A battery drawer runs on four track rollers, each mounted at the end of a steel channel rail. Design the seat that holds one roller; the same piece serves all four places, 160 a year.

- Measure from the rail's end and its open side. The channel is 64 mm high inside, and 44 mm deep from its open side to the web.
- The roller's axis is at mid-height, 50 mm from the end. Its stud is 24 mm thick and 49.5 mm long, with a 12 mm nut. The web has a 56 mm opening behind it.
- The roller's middle runs 15 mm outside the open side, and it carries up to 11 kN with the drawer fully out. Its rim, 62 mm across, starts 0.8 mm outside the open side, and the opposite rail, in which it runs, 2 mm outside.
- The drawer's front plate, 8 mm thick, closes against the rail's end. An M12 x 25 bolt locks it there, at mid-height and 12.5 mm in from the open side.

The roller overhangs its seat, so the seat's length matters more than its width. With 11 kN about 28 mm from the middle of a 25 mm long hole, the peak pressure is 11,000 / (24 x 25) + 6 x 306,000 / (24 x 25²) = 141 MPa. S235 stands that.

So I saw a block 100 long from 70 x 25 mm S235 flat, and mill it to 63.7 high. It drops between the channel's flanges with 0.15 to spare on each side, flush with the open side and the rail's end, and is welded there. Behind it 19 mm remains for the nut, and the stud's tip goes into the web's opening.

The roller's rim turns 0.8 mm from the block's face, so the bead must be ground flush, and on square edges that would leave almost nothing to hold the block. So both 100 mm edges on the roller's side have a bevel of 6 mm at 45°, which is welded full and then ground flush.

The 24 hole is reamed after welding, so heat can't close it. In the end face, at half thickness, an M12 thread 20 deep takes the 17 mm of lock bolt that passes the drawer's front. All four blocks have it, which keeps them one piece.

The part in OpenSCAD (millimetres):

```openscad
// Roller block. The origin is on the stud's axis, on the face toward the web; z points to the rail's open side, x to the rail's end.

$fn = 96;

WELD_GAP = 0.15;
WELD_BEVEL = 6;
RAIL_H = 88;
RAIL_T = 12;
STUD_D = 24;
RAIL_INSIDE = RAIL_H - 2 * RAIL_T;  // hot-rolled track channel with parallel flanges: the rollers have 2 of play
ROLLER_BLOCK = [100, RAIL_INSIDE - 2 * WELD_GAP, 25];
LOCK_THREAD_L = 20;
STUD_CHAMFER = 0.5;
eps = 0.01;

length = ROLLER_BLOCK[0];
width = ROLLER_BLOCK[1];
t = ROLLER_BLOCK[2];

module block() {
    // welded full, then ground flush to clear the roller's rim
    rotate([90, 0, 90])
        linear_extrude(length, center = true)
            polygon([
                [-width / 2, 0],
                [width / 2, 0],
                [width / 2, t - WELD_BEVEL],
                [width / 2 - WELD_BEVEL, t],
                [-width / 2 + WELD_BEVEL, t],
                [-width / 2, t - WELD_BEVEL]
            ]);
}

module stud_hole() {
    translate([0, 0, -eps])
        cylinder(d = STUD_D, h = t + 2 * eps);
    translate([0, 0, t - STUD_CHAMFER - eps])
        cylinder(r1 = STUD_D / 2 - eps, r2 = STUD_D / 2 + STUD_CHAMFER + eps, h = STUD_CHAMFER + 2 * eps);
}

// A hole into the block's end, along x.
module cross_hole(d, depth) {
    translate([length / 2 - depth, 0, t / 2])
        rotate([0, 90, 0])
            cylinder(d = d, h = depth + eps);
}

difference() {
    block();
    stud_hole();
    cross_hole(12, LOCK_THREAD_L);
    cross_hole(10.2, LOCK_THREAD_L + 5);
}
```
